The wing of a 10 kg drone bolts down on this frame in the top of the body; 60 are needed a year. With x forward and z = 0 at the wing's flat underside, four M5 bolts come down at x = 20 and −138, y = ±24 mm, two 6 mm dowels stand 15 mm up into the wing at x = −163, y = ±24, and an electrical socket of 44 x 26 mm at x = −76 hangs from a bridge 12 x 87 x 2.5 mm, its underside at z = −5, with M3 screws at y = ±39.5. Two bulkheads end at z = −5 under x = 27 to 30 and −153 to −150, the body's skin leaves half-widths of about 48, 44 and 32 mm at x = 27, −76 and −153, battery packs 70 mm wide pass ahead of x = 30, the hatch's frame begins at x = 88, and each bolt pulls up with 90 N in a 3 g gust.

Bosses, rails and an edge that follows the body's curve make this a sintered PA12 piece; no flat sheet would hold the inserts deep enough.

The plate is 5 mm thick, which fills the space between bulkheads and wing. Rails 8 mm deep run from bolt to bolt. The bolts go into headed brass inserts pushed up from below, in bosses 10 mm deep. The pull then presses the insert's head against the nylon: 90 N on about 41 mm² is 2.2 MPa, and the knurl is not relied on.

The dowels sit in blind bores 9 mm deep with a 1.5 mm floor, so they cannot drop through. At the socket the frame is 11 mm deep, because the bridge's recess takes the upper 5. Three windows save weight and give access to the electronics; the front one is 71 mm wide and open ahead for the packs.

The model, in build123d:

```python
"""Wing seat. Frame under the wing: four M5 inserts with their heads below, and two 6 mm dowels.

The wing's flat underside, z = 0 in the brief, is at z = 172 here."""

import math
from functools import cache
from build123d import *

SIDES = (1, -1)  # left, right
PLY = 3
UP = (Align.CENTER, Align.CENTER, Align.MIN)
DOWN = (Align.CENTER, Align.CENTER, Align.MAX)
POD = [(-700, 127.1, 162.9, 17.9, 145, 0, 0), (-600, 124.1, 159.9, 17.9, 142, 0, 0), (-500, 121, 158, 18, 139, 0, 0),
       (-420, 117, 161, 21, 137, 0.2, 0), (-350, 111, 165, 26, 134, 0.5, 0.05), (-275, 99, 170, 34, 130, 0.7, 0.2),
       (-210, 85, 176, 43, 126, 0.8, 0.3), (-80, 52, 187, 60, 114, 0.9, 0.35), (25, 30, 189, 68, 106, 0.9, 0.3),
       (90, 23, 185, 70, 104, 0.9, 0.3), (210, 16, 180, 70, 102, 0.9, 0.25), (300, 25, 172, 66, 100, 0.9, 0.2),
       (380, 43, 155, 55, 101, 0.85, 0.1), (412, 57, 144, 43, 102, 0.6, 0.05), (444, 80, 128, 24, 104, 0, 0)]
FRAME_INSET = 1.66  # frames stand a glue line inside the shell
DRAFT = 0.025
BULKHEAD_X = {"front": 200, "main": 27, "rear": -153, "boom": -348}
OPENING = 35.5  # half width of the front window, and of the middle one at its widest
SEAT_T, SEAT_END = 5, -225
HATCH_X = 88
WING_Z = 172
ROOT_RIB_Y = 24
WING_BOLT_X = (20, -138)
WING_INSERT = (7, 10)
WING_DOWEL_X, WING_DOWEL_L, WING_DOWEL_OUT = -163, 24, 15  # the dowels enter 6 before the plug
WING_PLUG_X = -76
BRIDGE_SCREW_Y = 39.5
CONE_FRONT = -354
CONE_END = -626
CONE = [(CONE_END, -14, 8, 7, -2, 0, 0), (-612, -30, 14, 14, -3, 0.1, 0), (-585, -42, 17, 19, -4, 0.2, 0),
        (-550, -46, 17.5, 21, -4, 0.3, 0), (-510, -40, 17.5, 21, -3, 0.2, 0), (-440, -20, 17.5, 18, 0, 0, 0),
        (-400, -17.5, 17.5, 17.5, 0, 0, 0), (CONE_FRONT, -17.5, 17.5, 17.5, 0, 0, 0)]


def station(rows, x, inset=0):
    """A row of a body at any x, on fair curves through the given rows, inset square to the skin."""
    k = min(max(sum(row[0] <= x for row in rows) - 1, 0), len(rows) - 2)
    step = rows[k + 1][0] - rows[k][0]
    t = (x - rows[k][0]) / step

    def slope(j, i):
        spans = [(b[0] - a[0], b[i] - a[i]) for a, b in zip(rows[max(j - 1, 0):j + 1], rows[max(j, 1):j + 2])]
        return sum(rise / run ** 2 for run, rise in spans) / sum(1 / run for run, _ in spans)

    row = []
    for i, inward in enumerate((1, -1, -1, 0, 0, 0), 1):
        a, rise, p, q = rows[k][i], rows[k + 1][i] - rows[k][i], step * slope(k, i), step * slope(k + 1, i)
        square, cube = 3 * rise - 2 * p - q, p + q - 2 * rise
        lean = (p + 2 * square * t + 3 * cube * t * t) / step
        row.append(a + p * t + square * t * t + cube * t ** 3 + inward * inset * math.hypot(1, lean))
    return row[:4] + [full * (1 + inset / row[2]) for full in row[4:]]


def quarters(rows, x, inset):
    """Bezier points (y, z) of a section's lower and upper quarter, from the centre line outward."""
    bottom, top, half, mid, *fullness = station(rows, x, inset)
    curves = []
    for z, full in zip((bottom, top), fullness):
        a, b, c = 0.33 + 0.5 * full, 0.63 + 0.37 * full, 0.145 * (1 - full)
        shares = (0, 0), (a, DRAFT * a), (b, c + DRAFT * full), (1 - c, 1 - b + DRAFT * full), (1, 1 - a), (1, 1)
        curves.append([(half * u, z + (mid - z) * v) for u, v in shares])
    return curves


def former(rows, x, inset=0, sides=SIDES):
    """A section as a flat sketch: its x is the aircraft's y, its y the aircraft's z."""
    lower, upper = quarters(rows, x, inset)
    with BuildSketch() as sketch:
        with BuildLine():
            for side in sides:
                for points in (lower, upper):
                    Bezier(*[(side * y, z) for y, z in points])
            if len(sides) == 1:
                Line(lower[0], upper[0])
        make_face()
    return sketch.sketch


@cache
def hull(start, end, inset=0, sides=SIDES, wall=0, tail=False):
    """The pod or the tail cone between two stations: solid, or a shell of that wall."""
    rows = CONE if tail else POD
    count = max(round((end - start) / (13 if tail else 20)), 4)
    sections = []
    for x in (start + (end - start) * k / count for k in range(count + 1)):
        face = former(rows, x, inset, sides)
        sections.append(Plane.YZ.offset(x) * (face - former(rows, x, inset + wall, sides) if wall else face))
    with BuildPart() as body:
        loft(sections)
    return body.part


def both_sides(half):
    """A symmetric outline from its (x, half width) rows."""
    with BuildSketch() as sketch:
        Polygon(*[(x, -y) for x, y in half], *half[::-1], align=None)
    return sketch.sketch


WING_BOLTS = [(x, side * ROOT_RIB_Y) for side in SIDES for x in WING_BOLT_X]
WING_DOWELS = [(WING_DOWEL_X, side * ROOT_RIB_Y) for side in SIDES]
BRIDGE_SCREWS = [(WING_PLUG_X, side * BRIDGE_SCREW_Y) for side in SIDES]
BRIDGE_Z = WING_Z - SEAT_T

with BuildPart() as seat:
    with Locations(((SEAT_END + HATCH_X - 0.4) / 2, 0, WING_Z)):
        Box(HATCH_X - 0.4 - SEAT_END, 160, SEAT_T, align=DOWN)
    with Locations((WING_PLUG_X, 0, WING_Z)):
        Box(26, 160, SEAT_T + 6, align=DOWN)
    with Locations((sum(WING_BOLT_X) / 2, 0, WING_Z)):  # deeper rails from bolt to bolt
        Box(WING_BOLT_X[0] - WING_BOLT_X[1] + 13, 160, SEAT_T + 3, align=DOWN)
    add(hull(-240, 100, FRAME_INSET), mode=Mode.INTERSECT)
    for window in ([(BULKHEAD_X["main"] + PLY, OPENING), (100, OPENING)], [(-130, 29), (-100, OPENING), (10, OPENING)],
                   [(-214, 14), (-158, 20)]):
        extrude(both_sides(window), 200, mode=Mode.SUBTRACT)
    with Locations((WING_PLUG_X, 0, BRIDGE_Z)):
        Box(12.4, 2 * BRIDGE_SCREW_Y + 8.4, 10, align=UP, mode=Mode.SUBTRACT)
    with Locations(*[(x, y, BRIDGE_Z) for x, y in BRIDGE_SCREWS]):
        Hole(2)
    with Locations(*[(x, y, WING_Z) for x, y in WING_BOLTS]):
        Cylinder(6.5, WING_INSERT[1], align=DOWN)
        Hole(WING_INSERT[0] / 2 - 0.05)
    with Locations(*[(x, y, WING_Z) for x, y in WING_DOWELS]):
        Cylinder(6, WING_DOWEL_L - WING_DOWEL_OUT + 1.5, align=DOWN)
        Hole(3.05, WING_DOWEL_L - WING_DOWEL_OUT)

result = seat.part
```
